Each tooth of a motor core needs a cap on its rear end that guides the coil and holds the coil's two terminal pins. A motor has twelve teeth, so we need 1.2 million caps a year.

Heights are from the core's rear face, radii from the shaft axis:
- Tooth: 3.1 mm wide between radii 12.5 and 16 mm, with a wider tip inside and the yoke outside. A 1.05 mm hole lies on its centre line at 16.5 mm.
- Coil: 0.267 mm wire over its enamel, wound under tension between radii 12.65 and 15.75 mm.
- Pins: 0.5 x 4 mm, at 16.7 mm radius, 5.5° either side of the centre line, starting at height 0.7 mm. Three turns of wire are wrapped on each and soldered.
- A circuit board rests on the caps at height 3.2 mm.
- Housing bore: 18.25 mm radius. Rotor side: stay outside 11.6 mm.

The winding works at 200 V and up to 130 °C, and is later potted in resin.

Soldering heat, thin walls and 130 °C in service point to PPS-GF40, injection moulded round the two pins, which grips each over 1.6 mm of its length.

The wire runs over a bed 0.8 mm thick. Its edges are rounded to 0.5 mm, because wire under tension would cut its enamel on a sharp one. A lip on the rotor side and a wall over the yoke, both 3.2 mm high, keep the coil in its place. A 1 mm peg, 1.2 mm long, drops into the tooth's hole and holds the cap until the wire does.

Above 2.3 mm the outer wall is cut back to a block 1.8 mm wide between the pins. That block carries the board and leaves 0.9 mm of bare pin below it, enough for three turns of wire. The wall ends at 17.7 mm radius, 0.55 mm inside the housing, so that resin can fill behind it.

The model, in build123d:

```python
"""Rear insulator."""

import functools
import math
from build123d import *

SLOTS = 12
SLOT_ANGLE = 360 / SLOTS
STATOR_BORE_D = 23.2
TOOTH_W, NECK_AT, YOKE_AT = 3.1, 12.5, 16
SLOT_OPENING, TIP_AT, SLOT_R = 1.4, 12.2, 0.25
INSULATOR_T, INSULATOR_H, INSULATOR_R, INSULATOR_BORE_D = 0.8, 3.2, 0.5, 23.4
REAR_INSULATOR = (35.4, 6.4)
PEG_D = 1
PEG_H = 1.2
PEG_CIRCLE = 33
PIN_D, PIN_LENGTH, PIN_FOOT, PIN_CIRCLE, PIN_SPREAD = 0.5, 4, 0.7, 33.4, 5.5
WRAP_AT = 2.3
STANDOFF_W = 1.8


def polar(diameter, degrees):
    return diameter / 2 * math.cos(math.radians(degrees)), diameter / 2 * math.sin(math.radians(degrees))


def outline(plane, corners):
    """A closed outline through corners (u, v) or (u, v, radius)."""
    with BuildSketch(plane) as sketch:
        with BuildLine():
            Polyline(*[c[:2] for c in corners], close=True)
        make_face()
        for u, v, radius in (c for c in corners if len(c) == 3):
            fillet(sketch.vertices().sort_by_distance((u, v, 0))[0], radius)
    return sketch.sketch


def slot_corners():
    """One slot, centred on +X: from the tooth tip on one side round to the other."""
    half = math.radians(SLOT_ANGLE / 2)
    flank = [(at * math.cos(half) + TOOTH_W / 2 * math.sin(half), at * math.sin(half) - TOOTH_W / 2 * math.cos(half), SLOT_R) for at in (NECK_AT, YOKE_AT)]
    side = [(TIP_AT, SLOT_OPENING / 2), *flank]
    return [*side, (YOKE_AT / math.cos(half), 0, SLOT_R), *[(c[0], -c[1], *c[2:]) for c in side[::-1]]]


SLOT_MOUTH = [(STATOR_BORE_D / 2 - 1, -SLOT_OPENING / 2), (STATOR_BORE_D / 2 - 1, SLOT_OPENING / 2)]
SLOT_TURNS = [(k + 0.5) * SLOT_ANGLE for k in range(SLOTS)]
TOOTH_PINS = [polar(PIN_CIRCLE, side * PIN_SPREAD) for side in (-1, 1)]
PIN_SEATS = [Pos(*spot, PIN_FOOT) for spot in TOOTH_PINS]


@functools.cache
def slot_faces():
    return [Rot(0, 0, turn) * outline(Plane.XY, (slot_corners() + SLOT_MOUTH)[::-1]) for turn in SLOT_TURNS]


def insulator(outside, width):
    """The end of one tooth: a rounded bed for the wire between a lip and a wall, with a peg into the core."""
    with BuildPart() as cap:
        with BuildSketch():
            Circle(outside / 2)
            Circle(INSULATOR_BORE_D / 2, mode=Mode.SUBTRACT)
            Rectangle(outside, width, align=(Align.MIN, Align.CENTER), mode=Mode.INTERSECT)
            add([slot_faces()[0], slot_faces()[-1]], mode=Mode.SUBTRACT)
        extrude(amount=INSULATOR_H)
        with BuildSketch(Plane.YZ.offset(NECK_AT)):
            Rectangle(width, 2 * INSULATOR_H)
            RectangleRounded(TOOTH_W, 2 * INSULATOR_T, INSULATOR_R, mode=Mode.SUBTRACT)
        extrude(amount=YOKE_AT - NECK_AT, mode=Mode.SUBTRACT)
        with BuildSketch(Plane((PEG_CIRCLE / 2, 0, 0))):
            Circle(PEG_D / 2)
        extrude(amount=-PEG_H)
        chamfer(cap.edges().sort_by(Axis.Z)[0], PEG_D / 5)
    return cap.part


@functools.cache
def make_rear_insulator():
    """Its wall is moulded round the coil's two terminal pins, and carries the connection board between them."""
    outside, width = REAR_INSULATOR
    with BuildPart() as cap:
        add(insulator(outside, width))
        with BuildSketch(Plane((YOKE_AT, 0, WRAP_AT))):
            Rectangle(width, width)
            Rectangle(width, STANDOFF_W, mode=Mode.SUBTRACT)
        extrude(amount=INSULATOR_H, mode=Mode.SUBTRACT)
        add([seat * make_terminal_pin() for seat in PIN_SEATS], mode=Mode.SUBTRACT)
    return cap.part


@functools.cache
def make_terminal_pin():
    with BuildPart() as pin:
        Cylinder(PIN_D / 2, PIN_LENGTH, align=(Align.CENTER, Align.CENTER, Align.MIN))
        chamfer(pin.edges().filter_by(GeomType.CIRCLE), 0.3 * PIN_D)
    return pin.part


result = make_rear_insulator()
```
